A rigid air manifold sits on the back of a patient's wrist, over 2 mm glove cloth, and needs a base that holds it upright and spares the skin. The manifold is a tube 8 mm across with a keel under it, 32 mm long and 5 mm deep, 2.3 mm thick at the root and 2.1 mm at the tip. Its five taps stand 12.4 mm beside the tube's axis, four toward the fingers and one toward the elbow; along the tube, the furthest is 37.5 mm from the keel's middle. The base must follow the outer face of the glove's curved wrist and be sewable to its cloth. Working the taps presses it down with about 5 N, which should stay under 5 kPa on the wrist. Yearly need: 20,000.

At 5 kPa, 5 N needs at least 1,000 mm². The base plate is 28 x 46 mm with 8 mm corners, about 1,230 mm², which brings the mean pressure to 4 kPa.

The limit is still missed, because the taps load the plate off its middle. That middle lies 7 mm from the keel toward the fingers, so a tap on that side presses 5.4 mm off it. Even a stiff plate would then bear on only 3 x (14 - 5.4) = 25.8 mm of its 28 mm, with 2 x 5 / (25.8 x 46) = 8.4 kPa at the edge, and soft TPE spreads the load less. A larger plate is no cure, as the furthest tap hangs about 10 mm past the side of the wrist. No saddle can meet this limit while the taps are pressed with 5 N, so the lead engineer has to choose between two ways out. The first is to do without the press: a tap turns with 45 N mm at most, which is 3 N sideways at each end of its 15 mm handle, so the instructions can say to pinch the handle and turn it without leaning on it. This needs no new part, and is what I propose, but it rests on the user's care: whoever leans on a tap still exceeds the limit. Before the saddle is made, the pressure left under the plate must be measured on a wrist for each tap. The second is to move the taps off the wrist, which rules out the press but takes five air lines to the glove in place of one.

TPE is soft enough to follow the wrist and to take a needle, and it injection moulds to the curved shape. The plate is about 2 mm thick round its edge, so it can be stitched anywhere there.

A rib 7 mm wide and 36 mm long rises from the plate to the underside of the manifold's tube. Its slot is 0.2 mm narrower than the keel and has the same taper, so the keel is pressed in and gripped along its whole 32 mm. About 2.5 mm of TPE stands at each side to hold the manifold upright. The rib sits 7 mm off the plate's middle.

The part in build123d (millimetres):

```python
"""Saddle of the distributor, which is the manifold. The origin lies on the axis of its tube, at mid-length; x points toward the fingers, y along the tube and z away from the wrist."""

import functools
import math
from build123d import *

def aim(origin, heading=0, pitch=0, roll=0):
    """A frame at origin whose x is turned by heading about z, raised by pitch, and rolled about itself."""
    return Pos(*origin) * Rot(0, 0, heading) * Rot(0, -pitch, 0) * Rot(roll, 0, 0)


def sin(degrees):
    return math.sin(math.radians(degrees))


def cos(degrees):
    return math.cos(math.radians(degrees))


SUNK = 0.1
HAND = [
    (-160, -61, -13, -24, 37, -37, -37, 0),
    (-134, -63, -10, -28, 38, -32, -33, 0),
    (-112, -65, -4, -37, 39, -24, -28, 0),
    (-90, -59, 4, -41, 41, -15, -18, 2),
    (-68, -47, 20, -45, 44, -5, -5, 7),
    (-46, -35, 37, -48, 46, 7, 9, 7),
]
FULLNESS, SWELL_AT, SWELL_SPREAD = 2.4, 136, 13  # the swell's angles from the back of the hand; it brings the body out to the thumb's seam
DISTRIBUTOR = aim((-143, -1.5, -11), 8, -11, -92)
GALLERY_D = 8
KEEL = 9
KEEL_L = 32
KEEL_W = 2.4
SADDLE_X, SADDLE_Y, SADDLE_L, SADDLE_W, SADDLE_R, SADDLE_T, SADDLE_RIB, SADDLE_GRIP = 7, -12, 28, 46, 8, 2, 7, 0.2
DRAFT = 1


def hand_point(row, turn):
    """The point of a section at an angle from the back of the hand toward the thumb."""
    x, palm, back, low, high, upper, lower, swell = row
    c, s = cos(turn), sin(turn)
    out = Vector(0, c, s) * swell * math.exp(-(((turn % 360 - SWELL_AT) / SWELL_SPREAD) ** 2))
    ridge, full = upper if s > 0 else lower, (abs(c) ** FULLNESS + abs(s) ** FULLNESS) ** (-1 / FULLNESS)
    return out + Vector(x, ridge + ((back if c > 0 else palm) - ridge) * abs(c) * full, (high if s > 0 else low) * abs(s) * full)


def hand_curve(k, first, last, out):
    """Section k between two angles, moved out square to the skin."""
    before, after, points = HAND[max(k - 1, 0)], HAND[min(k + 1, len(HAND) - 1)], []
    for turn in range(first, last + 1, 10):
        along = (hand_point(HAND[k], turn + 1) - hand_point(HAND[k], turn - 1)).normalized()
        normal = Vector(0, along.Z, -along.Y)
        slope = (hand_point(after, turn) - hand_point(before, turn)).dot(normal) / (after[0] - before[0])
        point = hand_point(HAND[k], turn) + normal * out * math.hypot(1, slope)
        points.append(Vector(point.X, point.Y, 0) if turn % 180 == 0 else point)
    if last - first == 360:
        return Edge.make_spline(points[:-1], periodic=True, parameters=list(range(len(points))))
    return Edge.make_spline(points, parameters=list(range(len(points))))


@functools.cache
def hand_layer(first, last, inner, outer):
    """A layer between two distances from the glove's skin, which is the outer face of its cloth, from the cuff to the knuckles; with inner None, all that lies under it."""
    with BuildPart() as layer:
        sections = []
        for k in range(len(HAND)):
            a = hand_curve(k, first, last, outer)
            if last - first == 360:
                edges = [a]
            elif inner is None:
                edges = [a, Edge.make_line(a @ 1, a @ 0)]
            else:
                b = hand_curve(k, first, last, inner)
                edges = [a, Edge.make_line(a @ 1, b @ 1), b.reversed(), Edge.make_line(b @ 0, a @ 0)]
            sections.append(Face(Wire(edges)))
        loft(sections)
    return layer.part


def wrist(out):
    """All that lies under a distance from the glove's skin, in the distributor's frame."""
    return DISTRIBUTOR.inverse() * hand_layer(10, 370, None, out)


shell, skin = DISTRIBUTOR.inverse() * hand_layer(270, 450, -SUNK, SADDLE_T), wrist(SADDLE_T / 2)
with BuildPart() as cradle:
    with BuildSketch(Plane.XY.offset(-GALLERY_D / 2)):
        with Locations((0, SADDLE_Y)):
            RectangleRounded(SADDLE_RIB, KEEL_L + 4, 2)
    extrude(amount=-2 * KEEL)
    add(skin, mode=Mode.SUBTRACT)
with BuildPart() as saddle:
    with BuildSketch():
        with Locations((SADDLE_X, SADDLE_Y)):
            RectangleRounded(SADDLE_L, SADDLE_W, SADDLE_R)
    extrude(amount=-3 * KEEL)
    add(shell, mode=Mode.INTERSECT)
    add(cradle.part)
    with BuildSketch():
        with Locations((0, SADDLE_Y)):
            Rectangle(KEEL_W - SADDLE_GRIP, KEEL_L)
    extrude(amount=-KEEL, taper=DRAFT, mode=Mode.SUBTRACT)

result = saddle.part
```
